- Carries one needle bearing of a hoist's chain sheave in a side plate that is thinner than the bearing.
- Distances are from the chain's centre plane.
- Side plate: 22 to 28 mm, with a 48 mm hole.
- Bearing: drawn cup, 42 mm outside, 12 mm wide, for a 35 mm journal.
- Sheave: its flank turns at 18 mm and may drift sideways against this piece.
- Beyond the plate, the next rotating piece starts at 32 mm.
- On one side of the hoist, light spring legs rest on this piece, within 1.5 mm of the plate's outer face, and need a 48 mm round there.
- Radial load 7.4 kN, 11 kN at proof; slow, hand-driven rotation; greased.
- 16,000 a year.

A 6 mm plate would hold only half of a 12 mm bearing, so this ring carries the cup over its full width and passes the load to the plate. It is turned from C45 tube.

The outside is 48.05 mm for a press fit in the 48 mm hole. A 54 mm flange, 3.5 mm thick, sets the depth against the plate's inner face and leaves 0.5 mm to the sheave. The whole ring is 13 mm long, so it ends at 31.5 mm, short of the next rotating piece, and its 48 mm outside stands 3.5 mm proud for the spring legs.

The 42 mm bore is 12.2 mm deep from the flange side. That sinks the cup 0.2 mm, so a drifting sheave rubs on the housing and not on the cup. A lip 0.8 mm thick, bored 39 mm, stops the cup at the far end and clears the journal by 2 mm all round. Pressing into the plate closes the bore slightly onto the cup.

The part in CadQuery (millimetres):

```python
"""Bearing housing. z = 0 is the flange's face toward the sheave, 18.5 mm from the chain's centre plane; z points outward through the plate."""

import cadquery as cq

END_PLAY = 0.5
PLATE_IN = 22
HOUSING_D, HOUSING_FLANGE, HOUSING_L, HOUSING_LIP, NEEDLE_SUNK = 48, 54, 13, 39, 0.2
NEEDLE_OD = 42
NEEDLE_W = 12
SHEAVE_W = 36
HOUSING_AT = SHEAVE_W / 2 + END_PLAY

housing = (
    cq.Workplane("XY")
    .circle(HOUSING_FLANGE / 2)
    .extrude(PLATE_IN - HOUSING_AT)
    .faces(">Z")
    .workplane()
    .circle((HOUSING_D + 0.05) / 2)
    .extrude(HOUSING_L - (PLATE_IN - HOUSING_AT))
    .faces(">Z")
    .edges()
    .chamfer(0.5)
    .faces(">Z")
    .workplane()
    .hole(HOUSING_LIP)
    .faces("<Z")
    .workplane()
    .hole(NEEDLE_OD, NEEDLE_SUNK + NEEDLE_W)
)

result = housing
```
